- Adjustable end stop of a slide; holds a plastic buffer that lands in a steel cup.
- Datum: front face of a lug with an M16x1 thread, 17 mm long.
- At full stroke the cup's face is 3 mm ahead of the datum. Its pocket is 9.2 mm wide and 6 deep. The screw's steel tip must then be 1.5 mm short of the cup.
- Buffer: 8 mm across, 12 long, swelling to 8.6. A 4.2 mm stem with a 5 mm barb catches behind a floor 4 mm thick. Worn buffers must come out.
- A lock nut runs on the thread behind the lug. The screw must still reach 11 mm into it when set 12 mm forward.
- Turned by a key from the rear.
- Loads: 0.5 J each stroke; 982 N static, all on the steel tip if the buffer has failed.
- 3,000 a year.

Counting lengths settles this part. The tip stands 1.5 mm ahead of the lug, the lug takes 17, and 12 mm of adjustment plus 11.5 in the nut add 23.5: 42 mm in all.

The buffer's 12 mm, less 6 in the cup and 1.5 of gap, leaves a pocket 4.5 deep. It is 9.2 mm wide so that the buffer can swell. A 4 mm hole through the 4 mm floor takes the stem. From the rear, an 8.1 mm bore reaches that floor, so a rod can push out a worn buffer. The same bore is the pilot for an 8 mm hexagon socket.

C45 is turned and threaded on the bar. A 14.5 mm nose lets the thread run out, and it is hardened because it sometimes strikes the cup. Its end ring of about 69 mm² carries 982 N at 14 MPa. Zinc plating keeps rust off.

The part in build123d (millimetres):

```python
"""Stop screw. z runs rearward from its steel tip, which stands 1.5 mm ahead of the lug's front face."""

import math
from build123d import *

LEAD = 0.4  # lead-in of seats and holes
DRILL_POINT = 118
STOP_THREAD, STOP_L = 16, 42  # M16x1; the length leaves 12 mm of adjustment
NOSE_D, NOSE_L = 14.5, 2.5
RUN_IN = (STOP_THREAD - NOSE_D) / 2
STOP_KEY, STOP_KEY_DEPTH, STOP_KEY_PILOT = 8, 8, 8.1
CUP_DEPTH = 6
BUFFER_L = 12
BUFFER_GAP = 1.5  # between steel tip and cup; past 0.7 J they meet, before any other part of the slide reaches its end
POCKET_D = 9.2  # in stop and cup; the buffer swells to 8.6
POCKET_DEPTH = BUFFER_L - CUP_DEPTH - BUFFER_GAP  # in the stop
STEM_D = 4
WEB_T = 4
STOP_KEY_DRILLED = STOP_L - POCKET_DEPTH - WEB_T
DOWN = (180, 0, 0)


def point_length(d):
    return d / 2 / math.tan(math.radians(DRILL_POINT / 2))


def half_section(points):
    """The half section of a round piece about z, through (diameter, z) points."""
    with BuildSketch(Plane.XZ) as section:
        with BuildLine():
            Polyline([(d / 2, z) for d, z in points], close=True)
        make_face()
    return section.sketch


def stepped_hole(*steps, lead=LEAD, point=False):
    """What a hole of (diameter, depth) steps takes away below z = 0, with a lead-in at its mouth."""
    mouth = steps[0][0]
    outline, top = [(0, 0), (mouth + 2 * lead, 0)] if lead else [(0, 0)], lead
    for d, depth in steps:
        outline += [(d, -top), (d, -depth)]
        top = depth
    outline.append((0, -top - point * point_length(steps[-1][0])))
    with BuildPart() as hole:
        revolve(half_section(outline), Axis.Z)
    return hole.part


def rims(part, z, d):
    """The round edge of diameter d at height z."""
    return part.edges().filter_by(GeomType.CIRCLE).filter_by(lambda e: abs(e.radius - d / 2) < 1e-4 and abs(e.arc_center.Z - z) < 1e-4)


with BuildPart() as stop:
    revolve(half_section([(0, 0), (NOSE_D, 0), (NOSE_D, NOSE_L), (STOP_THREAD, NOSE_L + RUN_IN), (STOP_THREAD, STOP_L - RUN_IN),
                          (NOSE_D, STOP_L), (0, STOP_L)]), Axis.Z)
    chamfer(rims(stop, 0, NOSE_D), LEAD)
    with Locations(Location((0, 0, 0), DOWN)):
        add(stepped_hole((POCKET_D, POCKET_DEPTH), (STEM_D, POCKET_DEPTH + WEB_T)), mode=Mode.SUBTRACT)
    with Locations((0, 0, STOP_L)):
        add(stepped_hole((STOP_KEY_PILOT, STOP_KEY_DRILLED)), mode=Mode.SUBTRACT)
    with BuildSketch(Plane.XY.offset(STOP_L)):
        RegularPolygon(STOP_KEY / 2, 6, major_radius=False)
    extrude(amount=-STOP_KEY_DEPTH, mode=Mode.SUBTRACT)

result = stop.part
```
